This gear turns the drive of a toy gearbox through a right angle and passes it to the next wheel. It runs on a fixed steel pin of 2 mm between two bosses. Heights are measured along the pin from the front boss.

- Rear boss at 6.15 mm.
- Driver: acetal pinion, 8 teeth, module 0.5, profile shift 0.4, tip diameter 5.2 mm. Its axis crosses the pin's at right angles at height 3.98 mm, and it covers 4.85 to 9.35 mm from the pin's axis. Ratio 27:8.
- Driven: acetal wheel, 32 teeth, module 0.5, profile shift -0.3, 11 mm away, at heights 3.63 to 5.63 mm. Ratio 32:12.
- A fixed boss stands 9 mm from the pin's axis, and a corner of the housing wall 8.2 mm.
- About 2,000 rpm; 6 mN m at stall; both directions; greased.
- One per toy, 50,000 toys a year.

Both mating gears are acetal, so this one is nylon. It is one moulding: a disc 15.9 mm across and 1.2 mm thick with 27 face teeth, and a 12-tooth spur pinion 4.8 mm long on top.

A face tooth only meshes properly if its flank changes with radius. At 6.8 mm the pressure angle is 21 degrees, at 7.8 mm it is 36. I keep the teeth to that 1 mm band, where they stay sturdy and clear of the spur pinion.

The mesh pushes the gear onto its front boss. Total length is 6.0 mm, so it floats 0.15 mm in all, 0.12 of it toward the driver. The driver's tips have 0.15 mm of root clearance, so as drawn 0.03 mm is left at the end of the float. Moulding scatter can use that up, but the mesh then pushes the gear back onto its front boss, where the tips clear by 0.18 mm.

The spur teeth are shifted by 0.3 module, which avoids undercut at 12 teeth. The bore is 2.1 mm with a lead-in at each end.

CAD program (build123d, mm):

```python
"""Crown gear. z = 0 is its front face, drawn 0.03 mm off the front boss; the motor pinion is its driver."""

import math
from build123d import *

PLAY = 0.2
CHAMFER = 0.4                    # default size of a lead-in; the bore's are 0.3
DRAFT = 0.6
FINE, FINE_BACKLASH, SHIFT = 0.5, 0.08, 0.3
MOTOR_TEETH = 8
CROWN_TEETH = 27
SMALL_TEETH = 12
MOTOR_SHIFT = 0.4
CROWN_DISC, CROWN_PINION, CROWN_BACKLASH = 1.2, 4.8, 0.2
CROWN_RADII, CROWN_TIP, CROWN_ROOT = (6.8, 7.3, 7.8), 1.8, 2.75      # sections of the face teeth; their tips and roots, from the motor's axis
PIN_D = 2
LOW = (Align.CENTER, Align.CENTER, Align.MIN)


def outline(corners):
    """A face through corners (x, y, radius)."""
    ring = list(corners)
    if sum(a[0] * b[1] - a[1] * b[0] for a, b in zip(ring, ring[1:] + ring[:1])) < 0:
        ring.reverse()
    points, ends, edges = [Vector(x, y) for x, y, _ in ring], [], []
    for k, (at, (*_, radius)) in enumerate(zip(points, ring)):
        back, on = (points[k - 1] - at).normalized(), (points[(k + 1) % len(ring)] - at).normalized()
        setback = radius / math.tan(math.radians(back.get_angle(on)) / 2)
        ends.append((at + back * setback, at + on * setback))
        if k:
            edges.append(Edge.make_line(ends[k - 1][1], ends[k][0]))
        if radius:
            edges.append(Edge.make_tangent_arc(ends[k][0], -back, ends[k][1]))
    return Face(Wire([*edges, Edge.make_line(ends[-1][1], ends[0][0])]))


def discs(radius, *places):
    with BuildSketch() as sketch:
        with Locations(*(places or [(0, 0)])):
            Circle(radius)
    return sketch.sketch


def raise_from(sketch, start, end, plane=Plane.XY, taper=DRAFT, mode=Mode.ADD):
    """Extrudes a sketch between two levels over a plane; it narrows toward the end by the draft."""
    way = plane.z_dir * math.copysign(1, end - start)
    faces = [plane.offset(start) * face for face in sketch.faces()]
    extrude([face if face.normal_at().dot(way) > 0 else -face for face in faces], amount=abs(end - start), dir=way, taper=taper, mode=mode)


def cut_from(sketch, start, end, plane=Plane.XY, taper=DRAFT):
    raise_from(sketch, start, end, plane, taper, Mode.SUBTRACT)


def lead_in(diameter, places, level, way, plane=Plane.XY, size=CHAMFER):
    """Countersinks the mouths of holes that go in from a level."""
    cut_from(discs(diameter / 2 + size, *places), level, level + way * (size + 0.1), plane, 45)


def flank(module, teeth, shift, backlash, radius):
    """Half the angle that an involute tooth of 20 degrees spans at a radius."""
    pressure, pitch = math.radians(20), module * teeth / 2
    roll = math.acos(min(1, pitch * math.cos(pressure) / radius))
    thick = module * (math.pi / 2 + 2 * shift * math.tan(pressure)) - backlash
    return math.degrees(thick / 2 / pitch + math.tan(pressure) - pressure - math.tan(roll) + roll)


def tooth(module, teeth, shift, backlash, inner, tip):
    """One tooth along +x, carried inward to the radius inner."""
    start = max(module * teeth / 2 * math.cos(math.radians(20)), module * (teeth / 2 - 1.25 + shift))
    radii = (start, (start + tip) / 2, tip)
    angles = [flank(module, teeth, shift, backlash, r) for r in radii]
    with BuildSketch() as sketch:
        with BuildLine():
            low, high = ([Vector(r, 0).rotate(Axis.Z, side * a) for r, a in zip((inner, *radii), (angles[0], *angles))] for side in (-1, 1))
            Polyline(high[1], high[0], low[0], low[1])
            ThreePointArc(*low[1:])
            Line(low[3], high[3])
            ThreePointArc(*high[:0:-1])
        make_face()
    return sketch.sketch


def toothed(teeth, shift, addendum=1.0):
    """Outline of a reducer wheel."""
    root = FINE * (teeth / 2 - 1.2 + shift)
    one = tooth(FINE, teeth, shift, FINE_BACKLASH, root - FINE / 2, FINE * (teeth / 2 + addendum + shift))
    with BuildSketch() as sketch:
        Circle(root)
        with PolarLocations(0, teeth):
            add(one)
    return sketch.sketch


def crown_section(radius):
    """A face tooth at a radius: the rack that rolls on the motor pinion there, with that circle's pressure angle and gap."""
    rolling = radius * MOTOR_TEETH / CROWN_TEETH
    slope = math.tan(math.acos(FINE * MOTOR_TEETH / 2 * math.cos(math.radians(20)) / rolling))
    half = rolling * math.radians(180 / MOTOR_TEETH - flank(FINE, MOTOR_TEETH, MOTOR_SHIFT, FINE_BACKLASH, rolling)) - CROWN_BACKLASH / 2 * radius / CROWN_RADII[-1]
    side = [(half + (level - rolling) * slope, CROWN_DISC + CROWN_ROOT - level, 0) for level in (CROWN_ROOT, CROWN_TIP)]
    return Plane.YZ.offset(radius) * outline(side + flipped(side))


def pin_bore(length):
    cut_from(discs((PIN_D + PLAY / 2) / 2), 0, length, taper=0)
    for level, way in ((0, 1), (length, -1)):
        lead_in(PIN_D + PLAY / 2, [(0, 0)], level, way, size=0.3)


def flipped(corners):
    return [(-x, *rest) for x, *rest in reversed(corners)]


one = loft([crown_section(radius) for radius in CROWN_RADII], mode=Mode.PRIVATE)
with BuildPart() as crown:
    Cylinder(CROWN_RADII[-1] + 0.15, CROWN_DISC, align=LOW)
    with PolarLocations(0, CROWN_TEETH):
        add(one)
    raise_from(toothed(SMALL_TEETH, SHIFT, 0.9), CROWN_DISC, CROWN_DISC + CROWN_PINION, taper=0)
    pin_bore(CROWN_DISC + CROWN_PINION)

result = crown.part
```
